Pressed on the upper end of a 2 mm upright steel shaft, knurled to 2.1, this gear passes 11 mN m to a robot's wheels, 49 when stalled, and also keeps that shaft from dropping out of its journal. Heights are from the journal's top, in mm: the journal is 9 across, the shaft ends at 6.0, and a lid's bore of 4.15 begins at 4.5 and is closed at 10.4. A nylon pinion, module 0.6 with 10 teeth shifted by +0.3, stands 10.2 away from -2.6 to 1.7 and should drive it at 2.4:1; directly above that pinion is a wheel 15.6 across, up to 3.8. The space is greased and closed, the speed is 320 rpm, and 200,000 are needed each year.

The ratio and the centre distance give 24 teeth, shifted by -0.3. Teeth and journal want the same height, so the gear is a cup: a hollow 10 mm across drops over the journal and leaves 1.3 mm of wall under the teeth. The web stops 0.2 mm above the journal, and rests on it when the robot is lifted.

The wheel next door comes within 2.4 mm of the axis. The hub is therefore 4 mm across, which leaves 0.4 free, and it runs in the lid over more than 2 mm as the upper bearing.

Its bore of 1.98 is blind. Pressing stops when the shaft's end meets the floor, so the height needs no gauge, and the knurl has up to 5.8 mm of hub around it.

Injection-moulded acetal suits the nylon pinion and the running hub. Stalled, the teeth see 49/7.2 = 6.8 N over 3.5 mm of face, about 11 MPa at a form factor of 0.3.

The model, in CadQuery:

```python
"""Output gear. A cup over the journal. It is pressed on until the shaft's end meets the floor of its hub, which runs in the lid.

The model's z = 0 is the lower face of the teeth, 2.1 under the journal's top. JOURNAL_TOP, SHAFT_Z, OUTPUT_Z and OUTPUT_WEB_Z are heights above the ground that the robot stands on.
"""

import math
import cadquery as cq


def polar(r, angle, about=(0, 0)):
    return about[0] + r * math.cos(math.radians(angle)), about[1] + r * math.sin(math.radians(angle))


DRAFT = 0.7
THIN = 1.2  # the hub's closed end, above the shaft
PRESSED = 1.98
JOURNAL_D = 9
JOURNAL_TOP = 30.9
STAGE_3 = (0.6, 10, 24)
PRESSURE_ANGLE, SHIFT, ADDENDUM, BACKLASH = 20, 0.3, 0.9, 0.16  # the last three in modules
GEAR_FACE = 3.5
SHAFT_Z, SHAFT_L = 17.4, 19.5
OUTPUT_Z = 28.8
OUTPUT_WEB_Z = JOURNAL_TOP + 0.2
OUTPUT_HUB = 4


def half_tooth(module, teeth, shift, r):
    """Half the angle that an involute tooth takes up at radius r, without backlash."""
    pressure = math.radians(PRESSURE_ANGLE)
    local = math.acos(min(module * teeth / 2 * math.cos(pressure) / r, 1))
    return (math.pi / 2 + 2 * shift * math.tan(pressure)) / teeth + (math.tan(pressure) - pressure) - (math.tan(local) - local)


def gear(module, teeth, shift):
    """A spur gear's outline, with a tooth on +x."""
    pitch = module * teeth / 2
    root, tip = pitch + module * (shift - 1.2), pitch + module * (shift + ADDENDUM)
    start = max(pitch * math.cos(math.radians(PRESSURE_ANGLE)), root + 0.1)
    flank = [(r, math.degrees(half_tooth(module, teeth, shift, r) - BACKLASH / 2 / teeth)) for r in (start, (start + tip) / 2, tip)]
    foot, step = flank[0][1] + math.degrees(0.1 * module / root), 360 / teeth
    outline = cq.Workplane("XY").moveTo(*polar(start, -flank[0][1]))
    for k in range(teeth):
        rising, falling = ([polar(r, k * step + side * a) for r, a in flank] for side in (-1, 1))
        if k:
            outline = outline.lineTo(*rising[0])
        outline = (
            outline.threePointArc(rising[1], rising[2])
            .lineTo(*falling[2])
            .threePointArc(falling[1], falling[0])
            .lineTo(*polar(root, k * step + foot))
            .lineTo(*polar(root, (k + 1) * step - foot))
        )
    return outline.close()


web, floor = OUTPUT_WEB_Z - OUTPUT_Z, SHAFT_Z + SHAFT_L - OUTPUT_Z
recess_r, bore_r, lead_in = (JOURNAL_D + 1) / 2, PRESSED / 2, 0.2

hub = (
    cq.Workplane("XY", origin=(0, 0, GEAR_FACE))
    .circle(OUTPUT_HUB / 2)
    .extrude(floor + THIN - GEAR_FACE)
    .faces(">Z")
    .edges()
    .chamfer(0.3)
)

# the drafted recess over the journal, and the shaft's bore with its lead-in
hollow = (
    cq.Workplane("XZ")
    .polyline([
        (0, 0),
        (recess_r, 0),
        (recess_r - web * math.tan(math.radians(DRAFT)), web),
        (bore_r + lead_in, web),
        (bore_r, web + lead_in),
        (bore_r, floor),
        (0, floor),
    ])
    .close()
    .revolve(360, (0, 0), (0, 1))
)

result = gear(*STAGE_3[::2], -SHIFT).extrude(GEAR_FACE).union(hub).cut(hollow)
```
